- Closes the back of a small stepper motor, holds the rear bearing and centres the stator.
- Datum: the stator's rear face and the shaft axis; distances run backward.
- Stator: 42 mm square, corners on a 49.99 mm circle. The air gap is 0.06 mm.
- Bearing: 16 mm outside, from 3 to 8 mm. Behind it sits a wave washer, 15.5 mm outside, 0.8 mm high when fitted.
- Four M3 x 30 tie screws on a 31 mm square, heads 5.6 x 2.4 mm. The underside of each head must lie at 6.3 mm, and no head may stand out.
- Windings reach 4 mm back inside an octagon 37.5 mm across flats; two pegs at 3 mm either side of centre, 14.3 mm up, reach 7 mm.
- A 1 mm circuit board lies from 5.5 to 6.5 mm and leaves at the top: 13 mm wide inside, 16.5 mm wide from 21 mm above the axis. A 16 mm wide socket fills the space in front of it. Plugging in pushes the board down.
- Room: 12 mm long.
- 20,000 a year.

This is a thin-walled housing with two precise bores, so I cast it in A380 aluminium and machine the fits. The 16.01 mm bearing bore and the 50 mm lip for the stator's corners come from one set-up, because the air gap allows almost no offset.

The bearing bore runs 0.8 mm deeper than the bearing to hold the wave washer. The cap reaches 11 mm back, and the tie screws' heads sit 4.7 mm down in drafted recesses, so they end 2.3 mm below the surface. An 8.8 mm boss inside each corner backs the recess and leaves 2 mm of metal under the head.

The notch at the top is stepped: 16.6 mm wide for the socket, then 13.6 mm for the board's neck. The board's wider shoulders cannot enter the narrow part. They stand about 0.2 mm above its edges, so a hard push on the plug lands on the cap before the pegs bend far.

The model, in FreeCAD:

```python
"""Rear cap.

z = 0 is the cap's outer back face and z runs forward; the stator's rear face, the brief's datum, lies at z = REAR_CAP_L.
"""

from math import radians, sqrt, tan
import FreeCAD as App
import Part
from FreeCAD import Vector

FACE, SCREW_SQUARE, CAP_CORNER = 42, 31, 4
FRONT_CAP_L, REAR_CAP_L, FRONT_SEAT, CAP_FLOOR, ROOM_R, NEST_D, LIP = 9, 11, 1, 2.5, 19.3, 20, 0.8
DRAFT, CORE_DRAFT, CAST_R, CAST_STOCK, SHAFT_HOLE_D, LEAD_IN, BEARING_PLAY = 2, 4, 1, 0.3, 9.5, 0.3, 0.01
TIE_HOLE_D = 3.4
TIE_SEAT_D, TIE_SEAT, TIE_BOSS_D, TIE_BOSS_H = 6, 4.7, 8.8, 4.2
STATOR_D = 50
STATOR_L = 20
POLES = 8
POST_H = 5.5
MOTOR_L = FRONT_CAP_L + STATOR_L + REAR_CAP_L
BEARING_D = 16
BEARING_W = 5
WAVE_T = 0.8
SPACER_L = FRONT_CAP_L - FRONT_SEAT - BEARING_W
JOURNAL_L = FRONT_CAP_L + STATOR_L + SPACER_L + BEARING_W
REAR_SEAT = MOTOR_L - JOURNAL_L - WAVE_T
SOCKET_W = 16
SOCKET_H = 6
BOARD_T = 1
NECK_W = 13
BOARD_PLAY = 0.3


def rim(r, corner):
    """Corners of a square with chamfered corners, r from centre to side."""
    a = r - corner
    return [(r, a), (a, r), (-a, r), (-r, a), (-r, -a), (-a, -r), (a, -r), (r, -a)]


def octagon(r):
    """Corners of a regular octagon, r from centre to side."""
    return rim(r, r * (1 - tan(radians(180 / POLES))))


def rectangle(w, h, y):
    """Corners of a rectangle centred on (0, y)."""
    return [(-w / 2, y - h / 2), (w / 2, y - h / 2), (w / 2, y + h / 2), (-w / 2, y + h / 2)]


def drafted(bottom, top, z, h):
    """A body of height h from z up, with straight sides between two outlines."""
    wires = [
        Part.makePolygon([Vector(x, y, level) for x, y in corners + corners[:1]])
        for corners, level in ((bottom, z), (top, z + h))
    ]
    return Part.makeLoft(wires, True, True)


def turned(*points):
    """A round body from its (radius, height) profile."""
    profile = Part.makePolygon([Vector(r, 0, z) for r, z in points + points[:1]])
    return Part.Face(profile).revolve(Vector(0, 0, 0), Vector(0, 0, 1), 360)


def at_screws(z=0):
    a = SCREW_SQUARE / 2
    return [Vector(x, y, z) for x in (-a, a) for y in (-a, a)]


height = REAR_CAP_L + LIP
nest = REAR_CAP_L - SPACER_L
core_slope = tan(radians(CORE_DRAFT))

# drafted outside, widest at the rim
inset = height * tan(radians(DRAFT))
cap = drafted(
    rim(FACE / 2 - inset, CAP_CORNER - (2 - sqrt(2)) * inset),
    rim(FACE / 2, CAP_CORNER),
    0,
    height,
)

# room for the coils
room_h = height - CAP_FLOOR
room = drafted(octagon(ROOM_R - room_h * core_slope), octagon(ROOM_R), CAP_FLOOR, room_h)
cap = cap.cut(room)

# nest of the bearing
nest_h = nest - CAP_FLOOR
cap = cap.fuse(
    Part.makeCone(NEST_D / 2, NEST_D / 2 - nest_h * core_slope, nest_h, Vector(0, 0, CAP_FLOOR))
)

# bosses round the sunken screw heads
cap = cap.fuse([
    Part.makeCone(TIE_BOSS_D / 2, TIE_BOSS_D / 2 - TIE_BOSS_H * core_slope, TIE_BOSS_H, p)
    for p in at_screws(CAP_FLOOR)
])
floor_edges = [e for e in cap.Edges if abs(e.CenterOfMass.z - CAP_FLOOR) < 0.01]
cap = cap.makeFillet(CAST_R, floor_edges)
cap = cap.cut([
    Part.makeCone(TIE_SEAT_D / 2 + TIE_SEAT * core_slope, TIE_SEAT_D / 2, TIE_SEAT, p)
    for p in at_screws()
])

# drafted shaft hole
shaft_top = REAR_SEAT + CAST_STOCK
cap = cap.cut(
    turned(
        (0, -1),
        (SHAFT_HOLE_D / 2 - (shaft_top + 1) * core_slope, -1),
        (SHAFT_HOLE_D / 2, shaft_top),
        (0, shaft_top),
    )
)

# socket and board shut a stepped notch; the board's shoulders pass the plug's push to the step
spread = 2 * height * core_slope
for width, depth in ((SOCKET_W, POST_H), (NECK_W, POST_H + BOARD_T)):
    notch_w = width + 2 * BOARD_PLAY
    notch = drafted(
        rectangle(notch_w, SOCKET_H, ROOM_R),
        rectangle(notch_w + spread, SOCKET_H + spread, ROOM_R),
        REAR_CAP_L - depth - BOARD_PLAY,
        height,
    )
    cap = cap.cut(notch)

# seats of the stator and the bearing, each with a lead-in
for d, floor, mouth in (
    (STATOR_D, REAR_CAP_L, height),
    (BEARING_D + BEARING_PLAY, REAR_SEAT, nest),
):
    cap = cap.cut(
        turned(
            (0, floor),
            (d / 2, floor),
            (d / 2, mouth - LEAD_IN),
            (d / 2 + LEAD_IN, mouth),
            (0, mouth),
        )
    )

cap = cap.cut([Part.makeCylinder(TIE_HOLE_D / 2, height + 2, p) for p in at_screws(-1)])

result = cap
Part.show(result)
```
